A compound gear for the middle of a toy's drive: 3 to 1 in, 3.2 to 1 out, at about 760 rpm both ways. It turns free on a fixed 2 mm steel pin.

Measure from the rear bearing face along the pin; the front face is at 10.1 mm. All teeth are module 0.5, 20 degrees.
- Driven by a nylon pinion, 10 teeth, shift +0.4, centre distance 10.0 mm, from 3.8 to 6.8 mm. Its own wheel, from 6.8 to 8.8 mm, comes within 2.6 mm of our pin's axis.
- Drives a nylon wheel, 32 teeth, shift -0.4, centre distance 10.5 mm, from 0.4 to 3.2 mm. Under overload this wheel lifts by 0.6 mm and must stay in mesh. A spring 3.8 mm across stands on its axis, in front of it.

Output side: up to 19 mN m on the driven wheel. Greased. 100,000 a year.

Both neighbours are nylon, so this gear is acetal, moulded in one piece with 30 and 10 teeth.

The order along the pin follows from the neighbours. The small teeth run from 0.2 to 4.1 mm, so the driven wheel stays in mesh when it lifts to 3.8 mm. The 30-tooth wheel follows from 4.1 to 6.1 mm, clear of the lifted wheel by 0.3 mm and of the driving gear's wheel by 0.7 mm. At 15.8 mm over the tips it passes the spring with 0.7 mm.

A hub then carries the gear on to 9.9 mm, which keeps it from sliding out of mesh. It is 4 mm thick, because the neighbouring wheel comes within 2.6 mm of the axis.

The bore is 2.15 mm over the whole 9.7 mm, so the gear can hardly tilt. The small teeth carry 19 / 3.2 / 2.5 = 2.4 N. Their shift of +0.4 leaves 0.95 mm of wall over the bore.

Three gates feed the hub's end in small cups, away from the teeth.

The part in CadQuery (millimetres):

```python
"""Second gear. z points to the front along the pin; the rear bearing face is at z = -2.8."""

import math
import cadquery as cq

DRAFT = 0.7  # degrees
PLAY = 0.2  # between mouldings that move
PIN_BORE = 2.15
MODULE, PRESSURE_ANGLE, BACKLASH = 0.5, 20, 0.08
STAGES = [(8, 28), (10, 30), (10, 32), (20, 60)]  # pinion and wheel, from the motor on
SHIFTS = [0.4, 0.4, 0.4, 0]  # of the pinion; its wheel has as much less
ADDENDA = [(0.85, 1.2)] * 3 + [(1, 1)]  # of pinion and wheel, in modules: the long teeth stay in mesh with the centres 0.25 too wide
HUB_D = 4
HUB_TOP = 7.1
SECOND_Z = (-2.6, 1.3, 3.3)
GATE_CUP = (1.4, 0.2)  # across and deep: it keeps the mark of a gear's pin gate below the face
HUB_GATES = (1.55, 3)


def turned(*profile):
    """Revolves corners (radius, z) about the z axis."""
    return cq.Workplane("XZ").polyline(profile).close().revolve(360, (0, 0), (0, 1))


def lean(height, angle=DRAFT):
    return abs(height) * math.tan(math.radians(angle))


def polar(radius, degrees):
    return radius * math.cos(math.radians(degrees)), radius * math.sin(math.radians(degrees))


def tooth_ring(stage, wheel, z):
    """The involute outline of a stage's pinion or wheel at height z, with a tooth on +x."""
    teeth, shift, angle = STAGES[stage][wheel], SHIFTS[stage] * (-1 if wheel else 1), math.radians(PRESSURE_ANGLE)
    pitch = MODULE * teeth / 2
    addendum, dedendum = ADDENDA[stage][wheel], max(1.25, ADDENDA[stage][not wheel] + 0.15)
    base, root, tip = pitch * math.cos(angle), pitch - MODULE * (dedendum - shift), pitch + MODULE * (addendum + shift)

    def half(r):
        roll = math.acos(min(base / r, 1))
        return math.degrees((math.pi / 2 + 2 * shift * math.tan(angle) - BACKLASH / 2 / MODULE) / teeth + math.tan(angle) - angle - math.tan(roll) + roll)

    flank = [max(base, root), (max(base, root) + tip) / 2, tip]
    ring = cq.Workplane("XY", origin=(0, 0, z)).moveTo(*polar(root, -half(root)))
    for k in range(teeth):
        at = 360 * k / teeth
        rising = [polar(r, at - half(r)) for r in flank]
        falling = [polar(r, at + half(r)) for r in reversed(flank)]
        if k > 0:
            ring = ring.lineTo(*polar(root, at - half(root)))
        if root < base:
            ring = ring.lineTo(*rising[0])
        ring = ring.threePointArc(rising[1], rising[2])
        ring = ring.lineTo(*falling[0]).threePointArc(falling[1], falling[2])
        if root < base:
            ring = ring.lineTo(*polar(root, at + half(root)))
    return ring.close()


stage = 1
end, back, front = SECOND_Z

wheel = tooth_ring(stage, True, back).extrude(front - back)
pinion = tooth_ring(stage + 1, False, end).extrude(back - end)
hub = turned((0, front), (HUB_D / 2 + lean(HUB_TOP - front), front), (HUB_D / 2, HUB_TOP), (0, HUB_TOP))

# A pin hole with a chamfered mouth
bore = turned(
    (0, end),
    (PIN_BORE / 2 + PLAY, end),
    (PIN_BORE / 2, end + PLAY),
    (PIN_BORE / 2, HUB_TOP),
    (0, HUB_TOP),
)

gear = wheel.union(pinion).union(hub).cut(bore)

cup_d, cup_depth = GATE_CUP
cup = turned(
    (0, HUB_TOP),
    (cup_d / 2, HUB_TOP),
    (cup_d / 2 - lean(cup_depth, 30), HUB_TOP - cup_depth),
    (0, HUB_TOP - cup_depth),
)
gate_radius, gate_count = HUB_GATES
for k in range(gate_count):
    gear = gear.cut(cup.translate((*polar(gate_radius, 360 * k / gate_count), 0)))

result = gear
```
